The hub of our cargo drone is a flat octagonal box: two 3 mm plates with 115 mm between their inner faces. I need the spacer that holds the plates apart near the corners.

Measured from the hub's centre, each stands 313 out, square to one flat, and 88 to the side of that flat's middle. A side panel's outer face lies at 307 and the plates end at 320, so it has to live between those.

Both plates have 4.5 holes there. An M4 screw from below reaches 7 into the spacer. One from above, which also holds the cover, reaches 6. Allow 2 kN of clamping from each. It stands outside the panels, in rain. We need 800 a year, 16 for each drone.

This is a column between two screws, so a turned round bar does the job: faced to 115 and tapped M4 at both ends. The room is 13 wide. A 10 mm bar at 313 leaves 1 to the panel and 2 to the plate's edge.

Around the thread there is still 3 mm of wall. On the end face, inside its chamfer and around the plate's hole, 48 mm² take the 2 kN of clamping at 42 MPa, which is little for 6061-T6, and that alloy turns and anodises well for a place in the rain.

The threads are 10 deep for screws that reach 7 and 6, so neither can bottom before it clamps. Both ends are the same, and the post can't be fitted upside down. A 0.5 chamfer takes the sharp edge off each end face.

The part in build123d (millimetres):

```python
"""Corner post, drawn about its own axis and not the hub's centre, with its lower end on z = 0."""

from build123d import *

LEAD_IN = 0.5
THREAD_PITCH = {3: 0.5, 4: 0.7, 5: 0.8, 6: 1.0, 8: 1.25, 12: 1.0}
HUB_TOP, HUB_FLOOR = 33, -82  # the inner faces of the two plates
POST_D = 10
CORNER_POST_THREAD = (4, 10)
LOW = (Align.CENTER, Align.CENTER, Align.MIN)
HIGH = (Align.CENTER, Align.CENTER, Align.MAX)
Z = Vector(0, 0, 1)


def seat(origin, axis, x_dir=None):
    return Plane(origin=origin, x_dir=x_dir, z_dir=axis).location


def bore(at, d, depth):
    """A flat-bottomed hole, down from each of the places."""
    with Locations(*at):
        Cylinder(d / 2, depth, align=HIGH, mode=Mode.SUBTRACT)


def drilled(at, d, depth):
    """A blind hole that ends in the drill's point."""
    bore(at, d, depth)
    with Locations(*at), Locations((0, 0, -depth)):
        Cone(0, d / 2, 0.3 * d, align=HIGH, mode=Mode.SUBTRACT)


def tapped(at, size, depth):
    bore(at, size, depth)
    drilled(at, size - THREAD_PITCH[size], depth + 3 * THREAD_PITCH[size])


def post(d, length, size, depth):
    with BuildPart() as part:
        Cylinder(d / 2, length, align=LOW)
        chamfer(part.edges().filter_by(GeomType.CIRCLE), LEAD_IN)
        tapped([seat((0, 0, 0), -Z), Pos(0, 0, length)], size, depth)
    return part.part


result = post(POST_D, HUB_TOP - HUB_FLOOR, *CORNER_POST_THREAD)
```
